We need 400 lids a year for the tray under a drone motor. The lid carries the motor on top and the speed controller underneath, and takes the controller's heat away. From the motor's axis, the tray runs from -78 to +48 mm and is 60 mm wide, with M3 screws from below at -74 and +44 mm, 26 mm to each side.

The motor has four M4 threads on a 40 mm circle, at 45°. Its spinning rim has a 52 mm radius and starts 8.5 mm above its seat. A 9.5 mm screw head dips below the seat on the axis. The controller screws on with M3 at -48 and +6 mm, 24.3 mm to each side. Its capacitors, 10 x 32 mm, lie crosswise at -65.5 mm and rise 7 mm above its top face. Phase leads come down at -38 mm. Thrust is 140 N, torque 6 N·m.

Heat and motor load pass through the same plate, so it is one solid piece of 6061, milled from both sides. It is 4 mm thick. Thrust bends it between the end screws: about 3.1 N·m at the motor screws, where 42 mm of width is left, gives 28 MPa.

The capacitors rise higher than the plate is thick. A hood covers them, 8 mm above the plate, with 3 mm walls and a hollow 9 mm deep. It ends at -55 mm, 3 mm outside the spinning rim.

The motor's M4 screws are countersunk from below, so the controller can lie flat against the plate. A 20 mm hole on the axis clears the shaft's screw. An opening of 20 x 17 mm passes the phase leads. The tray and controller screws have threads in the lid, so no loose nuts are needed.

The part in OpenSCAD (millimetres):

```openscad
// Controller lid. The motor's seat and the speed controller's heat sink; the hood covers the capacitors.

$fn = 96;
eps = 0.01;

CLEAR = 4.5;  // M4
HOUSING_X = [-78, 48];
HOUSING_W = 60;
HOUSING_R = 5;
LID_T = 4;
LID_SCREWS = [for (x = [-74, 44], y = [-26, 26]) [x, y]];
HOOD_X = [-76, -55];
HOOD_W = 44;
HOOD_H = 8;
HOOD_WALL = 3;
HOOD_CHAMFER = 2;
PHASE_HOLE = [-34, 0, 20, 17];
LID_HOLE_D = 20;
ESC_SCREWS = [for (x = [-48, 6], y = [-24.3, 24.3]) [x, y]];
MOTOR_PCD = 40;

function circle_points(diameter, count, first = 0) =
    [for (k = [0 : count - 1]) diameter / 2 * [cos(first + 360 * k / count), sin(first + 360 * k / count)]];

HOUSING_ROW = [(HOUSING_X[0] + HOUSING_X[1]) / 2, 0, HOUSING_X[1] - HOUSING_X[0], HOUSING_W];
MOTOR_SCREWS = circle_points(MOTOR_PCD, 4, 45);
COUNTERSINK_D = 9.2;  // ISO 10642 M4

hood = [(HOOD_X[0] + HOOD_X[1]) / 2, 0, HOOD_X[1] - HOOD_X[0], HOOD_W];

// Rounded rectangle from a row of x, y, width, length.
module pad(row, radius, height) {
    translate([row[0], row[1], 0])
        linear_extrude(height)
            offset(r = radius)
                square([row[2] - 2 * radius, row[3] - 2 * radius], center = true);
}

// The same row, smaller by a margin on every side.
function inset(row, margin) = [row[0], row[1], row[2] - 2 * margin, row[3] - 2 * margin];

// Holes through the lid's plate.
module holes(d, points) {
    for (p = points)
        translate([p[0], p[1], -eps])
            cylinder(d = d, h = LID_T + 2 * eps);
}

module hood_body() {
    hull() {
        pad(hood, HOUSING_R, LID_T + HOOD_H - HOOD_CHAMFER);
        pad(inset(hood, HOOD_CHAMFER), HOUSING_R - HOOD_CHAMFER, LID_T + HOOD_H);
    }
}

// 90 degree countersinks, open at the underside.
module countersinks(d, points) {
    for (p = points)
        translate([p[0], p[1], -eps])
            cylinder(r1 = d / 2 + eps, r2 = 0, h = d / 2 + eps);
}

difference() {
    union() {
        pad(HOUSING_ROW, HOUSING_R, LID_T);
        hood_body();
    }
    translate([0, 0, -eps]) {
        pad(inset(hood, HOOD_WALL), 4.5, LID_T + HOOD_H - HOOD_WALL + eps);
        pad(PHASE_HOLE, 4.5, LID_T + 2 * eps);
    }
    holes(LID_HOLE_D, [[0, 0]]);
    holes(3, concat(LID_SCREWS, ESC_SCREWS));
    holes(CLEAR, MOTOR_SCREWS);
    countersinks(COUNTERSINK_D, MOTOR_SCREWS);
}
```
